Behind the front window of a robotic mower a camera must stand firmly on a flat shelf of the body and get rid of 6 W of heat. The camera is 40 mm wide, 45 mm high and 32 mm deep, and weighs 130 g. Its lens axis is 41 mm above the shelf, with an M3 thread in the back 15 mm to either side at that height. A round connector, 8 mm thick, sticks out 9 mm behind, 26 mm above the shelf. Two 3.5 mm tapping screws come up through the shelf, 12 mm behind the camera's back and 14 mm to either side. The hood leaves 35 mm to each side and 62 mm of height. The air is damp; the need is 40,000 a year.

Heat decides the material here, since 130 g needs little strength. Aluminium sheet of 2 mm conducts well, resists damp and can be blanked and bent once.

The part is a plain angle, 48 mm wide. Its upright is 56 mm high and covers the camera's back all round the connector, so heat passes over a wide contact. The foot runs 24 mm backward, where the shelf's screws are. Upright and foot add about 5,000 mm² of free surface to the camera's own 7,200. At 10 W/m²K that still means some 50 K above the air in the hood, so the temperature has to be tested.

The foot's holes are 2.8 mm, and the tapping screws form their thread in the sheet without nuts. Two 3.4 mm holes take the M3 screws. A 13 mm hole lets the connector and its plug through. The bend has a 2 mm inside radius, equal to the sheet.

CAD program (CadQuery, mm):

```python
"""Camera bracket. Carries the camera and spreads its heat. X points forward and Z up from the shelf; the camera's back is at x = -20."""

import cadquery as cq

PILOT = {2.2: 1.7, 2.9: 2.3, 3.5: 2.8, 4.2: 3.3}  # screw size: hole in which it forms its thread
CAMERA_H, CAMERA_BACK, CAMERA_FEET, BRACKET_T = 41, -20, (-32, 14), 2
BRACKET, CAMERA_SCREW = (24, 24, 56), 15  # foot, half width, height
CAMERA_PLUG = 26
CAMERA_PLUG_HOLE = 13


t, back, (x, y), (foot, half, high) = BRACKET_T, CAMERA_BACK, CAMERA_FEET, BRACKET
bracket = (
    cq.Workplane("XZ")
    .moveTo(back - foot, 0)
    .lineTo(back - 2 * t, 0)
    .tangentArcPoint((back, 2 * t), relative=False)
    .lineTo(back, high)
    .lineTo(back - t, high)
    .lineTo(back - t, 2 * t)
    .tangentArcPoint((back - 2 * t, t), relative=False)
    .lineTo(back - foot, t)
    .close()
    .extrude(half, both=True)
    .copyWorkplane(cq.Workplane("XY", origin=(0, 0, t)))
    .pushPoints([(x, y), (x, -y)])
    .hole(PILOT[3.5])
    .copyWorkplane(cq.Workplane("YZ", origin=(back, 0, 0)))
    .pushPoints([(CAMERA_SCREW, CAMERA_H), (-CAMERA_SCREW, CAMERA_H)])
    .hole(3.4, t)
    .pushPoints([(0, CAMERA_PLUG)])
    .hole(CAMERA_PLUG_HOLE, t)
)

result = bracket
```
